On a chuck that spins at 2,300 rpm, the front one of two bearing inner rings must be kept against its shoulder.
- Journal: 130.015 mm, with a groove 3.4 mm wide and 128 mm across its floor.
- The inner rings are 135.5 mm outside, with 8 mm between them, and the groove lies midway.
- A standing ring of 138 mm bore surrounds the space; nothing may touch it.
- The part goes on over the journal's rear end before the rear bearing, and must not open or shift at speed.
- Endways load: only hose pull and handling.
- Grease all round. Quantity: 1,000 a year.

A closed ring cannot open at speed, and it can still be fitted because the journal's rear end is free. It is turned from C45 tube and faced to 8 mm, the space between the inner rings.

The bore is 130.06 mm, which slides over the journal by hand. The outside is 137 mm: 0.5 mm clear of the standing ring, and high enough to back the inner rings over their full face.

Three M3 set screws, 120° apart at mid-width, reach into the journal's groove and hold the collar endways. In the wall of 3.47 mm, each has about six turns of thread. A 4 mm screw seated on the groove's floor ends at 136 mm, half a millimetre below the surface. That is 1 mm short of the standing ring, so a screw that worked loose by two turns would rub on it, out of sight. The screws are therefore set with anaerobic threadlocker, on clean threads, before any grease goes in. Broken edges ease the collar on.

The part in FreeCAD (millimetres):

```python
"""Bearing collar."""

import FreeCAD as App
import Part
from FreeCAD import Vector
from math import cos, radians, sin

JOURNAL_D = 130
EDGE_BREAK = 0.3
SLIP = 0.06  # play of turned spigots
JAW_ANGLES = (270, 150, 30)
SPACER_W = 8
KEEPER_D = 137
KEEPER_SCREW = 3
KEEPER_ANGLES = JAW_ANGLES


def polar(r, angle, z=0):
    return Vector(r * cos(radians(angle)), r * sin(radians(angle)), z)


def drill(at, along, d, depth, lead=1):
    """Cutter for a hole; lead starts it outside the face that it enters."""
    return Part.makeCylinder(d / 2, depth + lead, at - along * lead, along)


KEEPER_BORE = JOURNAL_D + SLIP
KEEPER_WALL = (KEEPER_D - KEEPER_BORE) / 2
KEEPER_TAPS = [drill(polar(KEEPER_D / 2, a, SPACER_W / 2), polar(-1, a), KEEPER_SCREW, KEEPER_WALL + 1.5) for a in KEEPER_ANGLES]

collar = Part.makeCylinder(KEEPER_D / 2, SPACER_W)
collar = collar.cut(Part.makeCylinder(KEEPER_BORE / 2, SPACER_W + 2, Vector(0, 0, -1)))
collar = collar.makeChamfer(EDGE_BREAK, [e for e in collar.Edges if isinstance(e.Curve, Part.Circle)])
collar = collar.cut(KEEPER_TAPS)

result = collar
Part.show(result)
```
